- Seals the lid of an electrical cabinet against grinding dust.
- Datum: the middle of the cabinet's opening.
- Opening: 460 mm square, corner radius 3 mm, in 2 mm sheet.
- Lid: flat 2 mm sheet, 496 mm square, corner radius 9 mm.
- Twelve lid screws, four along each side, at ±79.7 and ±239 mm. Each goes into a 7.1 mm standoff that holds the lid 4 mm off the cabinet's face.
- The lid comes off for service, and the seal must stay in place.
- 5 to 40 °C, indoors.
- 50 a year.

The standoffs fix the gap at 4 mm, so the only real choice is how much to squeeze. I take closed-cell foam 6 mm thick. Pressed to 4 mm it is squeezed by a third, which lets it follow an uneven sheet between screws, and the standoffs prevent anyone from crushing it further.

The ring fills the whole face between opening and lid edge, 18 mm wide. The screws run down its middle through 7.5 mm holes, which slip over the standoffs and leave about 5 mm of unbroken foam on the inner side. Those holes also place the gasket while it is stuck down. Self-adhesive backing keeps it on the cabinet when the lid is removed.

Cut in one piece by laser, it has no corner joints to leak, and it needs no die.

CAD program (build123d, mm):

```python
"""Cabinet gasket."""

from build123d import *

MOUTH, LID, LID_SCREW_SPAN, LID_STANDOFF = 460, 496, 478, (7.1, 6)  # three squares about the opening's middle; the standoff's diameter and length, 2 of it in the cabinet's sheet
GASKET_T = 6  # the standoffs let the lid squeeze it to 4


def holes(diameter, places, depth=None):
    with Locations(*places):
        Hole(diameter / 2, depth)


LID_STEPS = [LID_SCREW_SPAN * k / 6 for k in (-3, -1, 1, 3)]
LID_SCREWS = [(x, y) for x in LID_STEPS for y in LID_STEPS if max(abs(x), abs(y)) == LID_SCREW_SPAN / 2]

with BuildPart() as gasket:
    with BuildSketch():
        RectangleRounded(LID, LID, 9)
        RectangleRounded(MOUTH, MOUTH, 3, mode=Mode.SUBTRACT)
    extrude(amount=GASKET_T)
    holes(LID_STANDOFF[0] + 0.4, LID_SCREWS)

result = gasket.part
```
